At the end of a rover's arm, one plate carries every tool that touches the rock. The turret axis is the origin. Underneath is a force sensor, 70 mm across, with a 26 mm centring boss 3 mm high and four M4 threads on a 58 mm circle, at 45° to x and y. On top, a 5 kg core drill lies along x, with M4 threads at x = 56 and -153 mm, y = ±22, and its bit points toward -x, 64 mm above the plate's lower face. A 1.5 kg spectrometer stands at (146, 53), turned 33°, on a 70 mm square of M5 threads. A close-up camera has M4 threads at (-50, 92) and (-30, 92). Cables come up at (95, 0) in an 18 mm grommet. The bit is pushed with 25 N. One a year is wanted, as light as practical.

The three tools mount on one plane, so a flat plate milled from 7075-T6 is enough and holds them true to each other. It is 8 mm thick. Its outline runs out only to where something is screwed on: a 62 mm wide strip under the drill, one arm for the camera and one for the spectrometer.

A 26 mm hole centres it on the sensor. The spectrometer's screws come from below and are countersunk.

A slot 96 × 34 mm under the drill and a 60 mm hole under the spectrometer save mass. Beside the slot, 28 mm of width remains, with a modulus of 299 mm³. Half the drill's weight on Earth, at its front feet, and the push on the bit make 25 × 0.11 + 25 × 0.06 = 4 N m there, or about 14 MPa.

The model, in CadQuery:

```python
"""Turret plate."""

import math
import cadquery as cq

CLEARANCE = {4: 4.5, 5: 5.5}
SUNK_HEAD = 2.24  # ISO 10642 head, in diameters
PLATE = 8  # the plate's thickness
BUNDLE_HOLE = 18
PILOT = 26
FORCE_CIRCLE = 58
DRILL_BACK = 60
DRILL_CASE_L = 201
INSTRUMENT_AT = (146, 53)
INSTRUMENT_ANGLE = 33
TURRET_PORT = (95, 0)
CAMERA_SCREWS = [(-50, 92), (-30, 92)]
DRILL_FRONT = PLATE + DRILL_CASE_L
DRILL_FOOT_SCREWS = [(DRILL_BACK - z, y) for y in (-22, 22) for z in (PLATE / 2, DRILL_FRONT + PLATE / 2)]


def outline(*rows):
    """The plate's blank; each corner is (x, y, radius)."""
    blank = cq.Workplane("XY").polyline([r[:2] for r in rows]).close().extrude(PLATE)
    for x, y, radius in rows:
        corner = cq.selectors.NearestToPointSelector((x, y, PLATE / 2))
        blank = blank.edges("|Z").edges(corner).fillet(radius)
    return blank


nose = DRILL_BACK - DRILL_FRONT - PLATE - 2
plate = outline((nose, -31, 5), (85, -31, 20), (146, -20, 20), (218, 34, 15), (164, 122, 15), (74, 68, 15), (55, 34, 12), (-10, 34, 12),
                (-10, 108, 10), (-70, 108, 10), (-70, 31, 12), (nose, 31, 5))

plate = (
    plate.copyWorkplane(cq.Workplane("XY", origin=(0, 0, PLATE)))
    .pushPoints([(0, 0)]).hole(PILOT)
    .pushPoints([TURRET_PORT]).hole(BUNDLE_HOLE)
    .pushPoints([(-92, 0)]).slot2D(96, 34).cutBlind(-PLATE)
    .pushPoints([INSTRUMENT_AT]).circle(30).cutBlind(-PLATE)
    .polarArray(FORCE_CIRCLE / 2, 45, 360, 4).hole(CLEARANCE[4])
    .pushPoints(CAMERA_SCREWS + DRILL_FOOT_SCREWS).hole(CLEARANCE[4])
)

# the instrument's sunk screws come from below
angle = math.radians(INSTRUMENT_ANGLE)
underside = cq.Plane(origin=(*INSTRUMENT_AT, 0), xDir=(math.cos(angle), math.sin(angle), 0), normal=(0, 0, -1))
result = (
    plate.copyWorkplane(cq.Workplane(underside))
    .rarray(70, 70, 2, 2)
    .cskHole(CLEARANCE[5], SUNK_HEAD * 5, 90)
)
```
